Core of a 203 mm driven wheel with eight slanted barrels between two side discs.

- Datum: the wheel's mid-plane and axis.
- Axle: 25 mm, h6, with an 8 x 7 x 50 key sunk 4 mm.
- Discs: inner faces 32 mm each side of the mid-plane, bore 44 H7, 12 mm thick at the hub. Each has eight M6 clearance holes on a 76 mm circle.
- The discs must stand at a fixed angle to each other. Each has a blind 8 mm dowel hole on the same circle, midway between two screws.
- Along the axle the hub is clamped between a 34 mm ring and a 60 mm washer; the clamping must not load the discs.
- Barrels leave a radius of 57 mm free.
- Load: 2.3 kN radial, 64 Nm peak.
- 80 a year.

Both discs must run true to the axle, so the hub is turned from 6061-T6 bar with bore, faces and spigots related to one axis. The middle is 92 mm across and 64 long: it carries the screw circle and stays 11 mm from the barrels.

The spigots are 43.96 mm for the discs' 44 H7 bores. Over them the hub is 89 mm long, so each end stands 0.5 mm proud of its disc and the clamping force passes through the hub alone.

Each face has eight M6 threads 15 mm deep, long enough for aluminium. One 8 H7 hole right through takes a single dowel for both discs, so their angle depends on one reamed hole.

The keyway is broached through. At 64 Nm the key pushes with 5.1 kN on about 42 x 3 mm, or 41 MPa, which the alloy takes.

CAD program (FreeCAD, mm):

```python
"""Wheel hub."""

import FreeCAD as App
import Part
from FreeCAD import Vector

DOWEL_D = 8
BARRELS = 8
DISC_IN = 32
HUB_D, SPIGOT_D, SPIGOT_PLAY, HUB_L, HUB_SCREW_R, HUB_THREAD = 92, 44, 0.04, 89, 38, (6, 15)
WHEEL_DOWEL_TURN = 180 / BARRELS
AXLE_D = 25
KEY_W = 8
KEY_TOP = 15.8
LEAD_IN = 0.5  # chamfer on shaft ends and bores
FACES = [0, 180]  # both ends of something that is drawn about its middle, as turns about x


def rims(part, *radii):
    """The round edges of those radii on a turned piece's two end faces."""
    ends = (part.BoundBox.ZMin, part.BoundBox.ZMax)
    return [
        edge
        for edge in part.Edges
        if isinstance(edge.Curve, Part.Circle)
        and any(abs(edge.CenterOfMass.z - z) < 0.01 for z in ends)
        and any(abs(edge.Curve.Radius - r) < 0.01 for r in radii)
    ]


def bore_tapped(position, d, depth):
    """A blind thread under the position, with its core hole and drill point beyond it."""
    core, run_out = (d - PITCHES[d]) / 2, 3 * PITCHES[d]
    down = Vector(0, 0, -1)
    thread = Part.makeCylinder(d / 2, depth, Vector(0, 0, 0), down)
    drill = Part.makeCylinder(core, depth + run_out, Vector(0, 0, 0), down)
    point = Part.makeCone(core, 0, 0.6 * core, Vector(0, 0, -depth - run_out), down)
    return thread.multiFuse([drill, point]).removeSplitter().translated(position)


PITCHES = {3: 0.5, 4: 0.7, 5: 0.8, 6: 1, 8: 1.25, 10: 1.5}

origin, x_axis, z_axis = Vector(0, 0, 0), Vector(1, 0, 0), Vector(0, 0, 1)

spigot = (SPIGOT_D - SPIGOT_PLAY) / 2
hub = Part.makeCylinder(HUB_D / 2, 2 * DISC_IN, Vector(0, 0, -DISC_IN))
hub = hub.fuse(Part.makeCylinder(spigot, HUB_L, Vector(0, 0, -HUB_L / 2))).removeSplitter()
hub = hub.cut(Part.makeCylinder(AXLE_D / 2, HUB_L, Vector(0, 0, -HUB_L / 2)))  # H7
hub = hub.makeChamfer(LEAD_IN, rims(hub, spigot, AXLE_D / 2))
hub = hub.cut(Part.makeBox(KEY_TOP, KEY_W, HUB_L, Vector(0, -KEY_W / 2, -HUB_L / 2)))

hole = bore_tapped(Vector(HUB_SCREW_R, 0, DISC_IN), *HUB_THREAD)
holes = [
    hole.rotated(origin, x_axis, face).rotated(origin, z_axis, i * 360 / BARRELS)
    for face in FACES
    for i in range(BARRELS)
]
dowel = Part.makeCylinder(DOWEL_D / 2, 2 * DISC_IN, Vector(HUB_SCREW_R, 0, -DISC_IN))  # H7
holes.append(dowel.rotated(origin, z_axis, WHEEL_DOWEL_TURN))
hub = hub.cut(holes).removeSplitter()

result = hub
Part.show(result)
```
